A wheel's fixed 16 mm axle, with two flats 13 mm apart, lies in a slot in the underside of an aluminium carrier, and this part must clamp it there so that it neither turns nor works loose under 8 N m of motor torque. Measured from the axle's centre, the carrier's face is 6 mm below and the axle's lower flat 6.5 mm below; the face is 26 mm along the axle by 45 across it, with M6 threads 16 mm deep at 15 mm to each side. The assembly rides up and down through a chassis notch 48 mm long, indoors and close to the floor, and 300 are needed a year.

The axle stands 0.5 mm proud of the carrier, so a flat bar across it clamps on the axle alone. I cut the cap from 10 mm S235 to the carrier's 26 x 45 mm outline, which leaves 1.5 mm to each end of the notch. It has two 6.6 mm holes and is tumbled and zinc-plated against floor dirt.

Two M6 screws at 8 N m pull with about 6.7 kN each. The flat is 9.3 mm wide, so it stays in full contact up to 13.3 kN × 9.3 mm / 6 = 21 N m, well over the motor's 8.

That clamping force sets the thickness. The bending moment is 6.7 kN × (15 − 2.3) mm = 85 N m. Over 433 mm³ this gives 195 MPa, under the yield of 235. An 8 mm cap would see about 305 MPa and bend. At 10 N m on the screws even this one reaches its yield, so the torque is specified.

CAD program (build123d, mm):

```python
"""Axle cap. The origin is the middle of its underside, 16.5 mm below the axle's centre; x runs along the axle."""

from build123d import *

CARRIER = (26, 96, 63)
CAP_SCREW_Y = 15
AXLE_CAP_T = 10
CARRIER_FOOT = 2 * CAP_SCREW_Y + 15
CLEAR = {3: 3.4, 4: 4.5, 5: 5.5, 6: 6.6, 8: 9}


def circles(points, d):
    """Holes in the open sketch."""
    with Locations(*points):
        Circle(d / 2, mode=Mode.SUBTRACT)


with BuildPart() as cap:
    with BuildSketch():
        RectangleRounded(CARRIER[0], CARRIER_FOOT, 3)
        circles([(0, -CAP_SCREW_Y), (0, CAP_SCREW_Y)], CLEAR[6])
    extrude(amount=AXLE_CAP_T)

result = cap.part
```
